Rain and dirt must stay out of the charging port at the back of a prosthetic knee, and the closure mustn't get lost when the wearer opens it each night. The port is a window 14 mm wide and 8 mm high with 1.5 mm corners, in a gently curved plastic wall 2.2 mm thick. A socket's face lies about 3 mm behind the wall's outer surface. A round hole of 3 mm, 15 mm below the window's centre, is free for holding the part. It has to open with a fingernail, close by thumb and lie close enough not to catch on trousers. 600 a year.

Closure, hinge and anchor can be one piece if it is soft, so I mould it in EPDM, which stands sun, sweat and daily bending.

The plug is 14.4 × 8.4 mm, 0.2 mm over the window on each side, and the rubber's squeeze both seals and holds. It goes in 1.8 mm and stops short of the socket. Outside, a flange of 18 × 12 mm covers the window's edge by 2 mm all round. It is only 1.5 mm thick, to pass under cloth.

A tab at the top stands 0.8 mm off the wall, so a nail gets under it. With a gap of 1.2 mm and the flange's thickness, its outer face would be 2.7 mm off the wall, and a trouser hem drawn down over it could hook into the gap. So the tab is 1 mm thick and reaches only 1.8 mm from the wall: a nail gets in, a hem doesn't. From the bottom a 3 mm wide tether runs to a stud in the round hole. The stud's 4.2 mm barb goes through once, before the wall is mounted, and then sits behind it, so the cap hangs there while the knee charges. A flat disc of that size, 1.2 mm wider than the hole and with no taper to lead it in, would not enter before the soft stud buckles. So the barb is coned down to 2.8 mm and has a tail 2.8 mm thick and 15 mm long, which pulls it through from behind. The tail is then cut off flush with the cone's end, because the battery's plug stands only 0.7 mm behind it.

CAD program (FreeCAD, mm):

```python
"""Port cap. A plug with a tab for the nail; its tether ends in a barbed stud, which stays in the cover.
It is drawn in its place on the knee, whose outer surface SKIN describes: z points up, +y out of the wall, and the window's centre is at x = 0, z = 84."""

import math
import FreeCAD as App
import Part
from FreeCAD import Vector

SKIN = [(13, 11, 1, -9, -9, 13, 5), (16, 16.5, 1, -14.5, -14.5, 19, 8), (22, 23, 1, -21, -21, 26, 11), (32, 28.5, 1, -25.5, -25.5, 33.5, 13.5),
        (48, 32.5, 1, -30, -30, 38.5, 16), (67, 36, 1, -34, -34, 42.5, 18), (90, 40, 1, -39, -39, 48, 20), (112, 42, 0.5, -43, -42.5, 50.5, 21.5),
        (134, 43, 0, -46.5, -45, 51, 22.5), (158, 41.5, -2.5, -49.5, -46.5, 48.5, 23), (172, 39.5, -5, -50.5, -47, 44, 23), (185, 38.5, -6, -51.5, -47, 41, 23),
        (200, 40.5, -3, -49.5, -47, 41, 23), (217, 42.5, -0.5, -45.5, -45, 41, 23), (232, 40.5, -0.5, -42, -40.5, 39.5, 22.5), (243, 36.5, 0, -38, -34.5, 35.5, 21.5),
        (250, 32, 0, -33.5, -27.5, 31, 20), (254.5, 27.5, 0, -27, -21.5, 25, 17), (257.5, 22, 0.5, -20, -15.5, 18, 13)]
WALL = 2.2
PORT_Z, PORT, PORT_R, PORT_CAP, CAP_THICK = 84, (14, 8), 1.5, (18, 12), 1.5  # the window passes a USB-C plug's 12.35 x 6.5 grip
CAP_TAB, CAP_TAB_GAP, CAP_TAB_THICK, TETHER, STUD_Z, STUD_D, STUD_BARB = (10, 4.5), 0.8, 1, 3, 69, 3, 4.2
BARB_TIP, BARB_CONE, TAIL = 38.8, 1, (2.8, 15)  # y of the cone's thin end, the cone's length, and the tail's thickness and length


def skin_row(z):
    """The skin's sizes at any height, on curves that pass through the rows and never overshoot them."""
    rates = [[(v - u) / (b[0] - a[0]) for u, v in zip(a, b)] for a, b in zip(SKIN, SKIN[1:])]
    slopes = [rates[0], *([2 * p * q / (p + q) if p * q > 0 else 0 for p, q in zip(a, b)] for a, b in zip(rates, rates[1:])), rates[-1]]
    k = min(max(sum(row[0] <= z for row in SKIN) - 1, 0), len(SKIN) - 2)
    h = SKIN[k + 1][0] - SKIN[k][0]
    t = (z - SKIN[k][0]) / h
    return [(1 + 2 * t) * (1 - t) ** 2 * a + t * (1 - t) ** 2 * h * p + t * t * (3 - 2 * t) * b + t * t * (t - 1) * h * q
            for a, b, p, q in zip(SKIN[k], SKIN[k + 1], slopes[k], slopes[k + 1])]


def spline(points):
    """A curve through evenly numbered points."""
    curve = Part.BSplineCurve()
    curve.interpolate(Points=points, Parameters=[float(k) for k in range(len(points))])
    return curve.toShape()


def skin_section(z):
    """A crowned front between two creases, and elliptic flanks and back."""
    _, half, widest, nose, front, back, crease = skin_row(z)
    start = math.asin(crease / half)
    turns = [start + (2 * math.pi - 2 * start) * k / 22 for k in range(23)]
    flank = [Vector(half * math.sin(t), widest + (nose - widest if math.cos(t) > 0 else widest - back) * math.cos(t), z) for t in turns]
    crown = [Vector(crease * u, front + (flank[0].y - front) * u * u, z) for u in (-1, -0.5, 0, 0.5, 1)]
    return Part.Wire([spline(crown), spline(flank)])


def make_skin():
    """The outer body; the sections crowd toward the round ends."""
    low, high = SKIN[0][0], SKIN[-1][0]
    heights = [low + (high - low) * (0.15 * k / 30 + 0.85 * (1 - math.cos(math.pi * k / 30)) / 2) for k in range(31)]
    return Part.makeLoft([skin_section(z) for z in heights], True, False, False, 8)


skin = make_skin()


def skin_moved(y):
    return skin.translated(Vector(0, y, 0))


def port_prism(size, r, start=35, length=20, z=PORT_Z):
    block = Part.makeBox(size[0], length, size[1], Vector(-size[0] / 2, start, z - size[1] / 2))
    return block.makeFillet(r, [e for e in block.Edges if e.BoundBox.YLength > length / 2])


def cap_tab():
    return port_prism((CAP_TAB[0], 2 * CAP_TAB[1]), 2.5, z=PORT_Z + PORT_CAP[1] / 2)


def stud(d):
    return Part.makeCylinder(d / 2, 20, Vector(0, 35, STUD_Z), Vector(0, 1, 0))


tether = Part.makeBox(TETHER, 20, PORT_Z - STUD_Z, Vector(-TETHER / 2, 35, STUD_Z))
cap = port_prism(PORT_CAP, PORT_R + 2).multiFuse([tether, stud(2 * STUD_D)]).removeSplitter()
cap = cap.common(skin_moved(CAP_THICK))
cap = cap.cut(skin_moved(0.05))
tab = cap_tab().common(skin_moved(CAP_TAB_GAP + CAP_TAB_THICK)).cut(skin_moved(CAP_TAB_GAP))
plug = port_prism((PORT[0] + 0.4, PORT[1] + 0.4), PORT_R + 0.2).common(skin_moved(1)).cut(skin_moved(-1.8))
neck = stud(STUD_D + 0.2).common(skin_moved(1)).cut(skin_moved(-3))

wide, thin, long = STUD_BARB / 2, TAIL[0] / 2, TAIL[1]
way = Vector(0, 1, 0)
tail = Part.makeCylinder(thin, long, Vector(0, BARB_TIP - long, STUD_Z), way)
cone = Part.makeCone(thin, wide, BARB_CONE, Vector(0, BARB_TIP, STUD_Z), way)
head = Part.makeCylinder(wide, 5 - BARB_CONE, Vector(0, BARB_TIP + BARB_CONE, STUD_Z), way)
barb = tail.multiFuse([cone, head]).common(skin_moved(-WALL - 0.3))  # its tail pulls it through the hole, and is then cut off flush

for piece in (tab, plug, neck, barb):
    cap = cap.fuse(piece).removeSplitter()

result = cap
Part.show(result)
```
